- First gear of a servo's reduction, on the motor's shaft.
- Heights are from the motor's front face. The shaft is 1 mm across with a flat 0.1 mm deep, and ends at 3.8 mm. The motor's nose reaches 0.8 mm.
- It drives a brass wheel with 40 teeth, module 0.3, 20° pressure angle, profile shift −0.45, on an axis 7.35 mm away. That wheel's teeth lie between 2.6 and 3.5 mm and can rise by 0.15 mm.
- A plastic chamber surrounds it, 3.9 mm across at its narrowest, with a roof at 4.1 mm.
- Up to 5.2 mN m, reversing often, and 20,000 rpm; greased.
- Our finest hob is module 0.3.
- 10,000 a year.

The axis distance leaves 2 x 7.35 / 0.3 − 40 = 9 teeth. So few would be undercut at the root, so they get a profile shift of +0.45, which removes nearly all of that and matches the wheel. The tips are turned a little short, to 3.54 mm, which leaves about 0.2 mm to the chamber.

At a pitch radius of 1.35 mm the torque makes only 3.9 N, so brass is strong enough, and it turns, broaches and hobs quickly from rod.

The bore is 1.02 mm with a broached flat. The flat takes the torque, and the 0.02 mm of play leaves room for a retaining compound. A press fit would push on the small motor's bearings. About 0.6 mm of metal remains between bore and tooth root. The pinion is 2 mm long, from 1.8 to 3.8 mm, and covers the wheel's teeth through all their end play.

CAD program (FreeCAD, mm):

```python
"""Motor pinion. Its lower end is z = 0, 1.8 mm above the motor's front face."""

import math
import FreeCAD as App
import Part
from FreeCAD import Vector

MESH_1 = (0.3, 9, 40, 0.45, 0.06)  # module 0.3 is the finest that can be hobbed
PRESSURE_ANGLE = 20
ADDENDUM, DEDENDUM, ROOT_ROUND = 0.95, 1.25, 0.25  # in modules: the tips are turned short, for a wider land and more room in the roots
PINION_BACKLASH = 0.01  # the wheel takes the rest


def pinion_of(mesh):
    return mesh[0], mesh[1], mesh[3], PINION_BACKLASH


def tip_d(gear):
    module, teeth, shift, _ = gear
    return module * (teeth + 2 * (shift + ADDENDUM))


def root_d(gear):
    module, teeth, shift, _ = gear
    return module * (teeth + 2 * (shift - DEDENDUM))


BREAK = 0.1
MOTOR_PINION_L = 2
MOTOR_PINION_PLAY = 0.02
MOTOR_SHAFT = 1
MOTOR_FLAT = 0.1


def toothed(gear):
    """An involute gear's outline with round roots, and a tooth on +x."""
    module, teeth, shift, backlash = gear
    alpha = math.radians(PRESSURE_ANGLE)
    base, root, tip = module * teeth / 2 * math.cos(alpha), root_d(gear) / 2, tip_d(gear) / 2
    thick = module * (math.pi / 2 + 2 * shift * math.tan(alpha)) - backlash
    heel = root + ROOT_ROUND * module
    foot = max(base, heel)

    def point(r, side, tooth):
        roll = math.acos(min(base / r, 1))
        half = thick / (module * teeth) + math.tan(alpha) - alpha - math.tan(roll) + roll
        turn = 2 * math.pi * tooth / teeth + side * half
        return Vector(r * math.cos(turn), r * math.sin(turn), 0)

    edges = []
    for k in range(teeth):
        if foot > heel:
            edges.append(Part.LineSegment(point(heel, -1, k), point(foot, -1, k)).toShape())
        edges.append(Part.Arc(*(point(r, -1, k) for r in (foot, (foot + tip) / 2, tip))).toShape())
        edges.append(Part.Arc(point(tip, -1, k), point(tip, 0, k), point(tip, 1, k)).toShape())
        edges.append(Part.Arc(*(point(r, 1, k) for r in (tip, (foot + tip) / 2, foot))).toShape())
        if foot > heel:
            edges.append(Part.LineSegment(point(foot, 1, k), point(heel, 1, k)).toShape())
        edges.append(Part.Arc(point(heel, 1, k), point(root, 0, k + 0.5), point(heel, -1, k + 1)).toShape())
    return Part.Face(Part.Wire(edges))


def flatted(d, flat, length):
    """A round bar with a flat of that depth on +x."""
    bar = Part.makeCylinder(d / 2, length)
    return bar.cut(Part.makeBox(d, 2 * d, length, Vector(d / 2 - flat, -d, 0)))


def pinion(gear, length):
    """The toothed bar, its tips broken at 45 degrees at the upper end."""
    end = tip_d(gear) / 2 - BREAK
    cone = Part.makeCone(end + length, end, length)
    # the cone's seam goes into a gap between teeth
    cone.rotate(Vector(0, 0, 0), Vector(0, 0, 1), 180 / gear[1])
    return toothed(gear).extrude(Vector(0, 0, length)).common(cone)


gear = pinion(pinion_of(MESH_1), MOTOR_PINION_L)
result = gear.cut(flatted(MOTOR_SHAFT + MOTOR_PINION_PLAY, MOTOR_FLAT, MOTOR_PINION_L))
Part.show(result)
```
